A foam float on a pool robot is strapped down onto a wheel amidships, and this axle carries that wheel between the two side rails. The rails are 7.8 mm thick with 4.9 mm round holes at y = ±48 mm from the centreline; the wheel at y = -20 mm and two blocks at y = 16 and 40 mm, each 7.8 mm wide, have the kit's cross-shaped holes for a 4.8 mm section with 1.8 mm ribs, and must not turn on it. Other members partly cover the rail holes from outside at y = ±52.1 mm, the strap presses on the wheel with up to 6 N for as long as the boat is rigged, and 10,000 a year are needed for use in pool water.

The outer members leave 104.2 mm, and both rails should be filled to their outer faces, so the axle is 103.8 mm long. It then can't wander more than 0.2 mm either way.

The section is the kit's cross, 4.8 mm over the ribs. It keys the wheel and blocks, and passes through the rails' round holes with 0.1 mm of play. Under 6 N at the wheel, 24.1 mm from the near rail's inner face and 64.1 mm from the far one's, the moment is 105 N·mm. On 7.0 mm³ that is 15 MPa, and the axle bends by about 1 mm at the wheel. Acetal takes this, slides well through tight holes and hardly swells in water. It will creep a little if the boat stays strapped up for weeks.

The piece is injection moulded. Both ends have 0.6 mm chamfers (drawn in the model as 0.7 mm on an outline that is 0.1 mm larger in radius), so that a student can find the cross holes by feel.

The model, in FreeCAD:

```python
"""Middle axle, drawn along z with its middle at the origin; in the boat it lies along y, with its middle on the centreline."""

import FreeCAD as App
import Part
from FreeCAD import Vector

PITCH = 8
PLAY = 0.2  # between neighbours on the grid, and in running fits
AXLE_D, AXLE_RIB, AXLE_CHAMFER = 4.8, 1.8, 0.7
MID_AXLE_L = 13 * PITCH - PLAY


def cross(length):
    """Ribs of the kit's cross axle."""
    rib_x = Part.makeBox(2 * AXLE_D, AXLE_RIB, length, Vector(-AXLE_D, -AXLE_RIB / 2, -length / 2))
    rib_y = Part.makeBox(AXLE_RIB, 2 * AXLE_D, length, Vector(-AXLE_RIB / 2, -AXLE_D, -length / 2))
    return rib_x.fuse(rib_y).removeSplitter()


length = MID_AXLE_L

# Round blank; its chamfer starts 0.1 outside the axle's diameter
r = AXLE_D / 2
end_r = r + 0.1 - AXLE_CHAMFER
h = length / 2
side_h = h - (r - end_r)
profile = Part.makePolygon([
    Vector(0, 0, -h),
    Vector(end_r, 0, -h),
    Vector(r, 0, -side_h),
    Vector(r, 0, side_h),
    Vector(end_r, 0, h),
    Vector(0, 0, h),
    Vector(0, 0, -h),
])
blank = Part.Face(profile).revolve(Vector(0, 0, 0), Vector(0, 0, 1), 360)
blank.rotate(Vector(0, 0, 0), Vector(0, 0, 1), 45)  # seam between the ribs

result = cross(length).common(blank).removeSplitter()
Part.show(result)
```
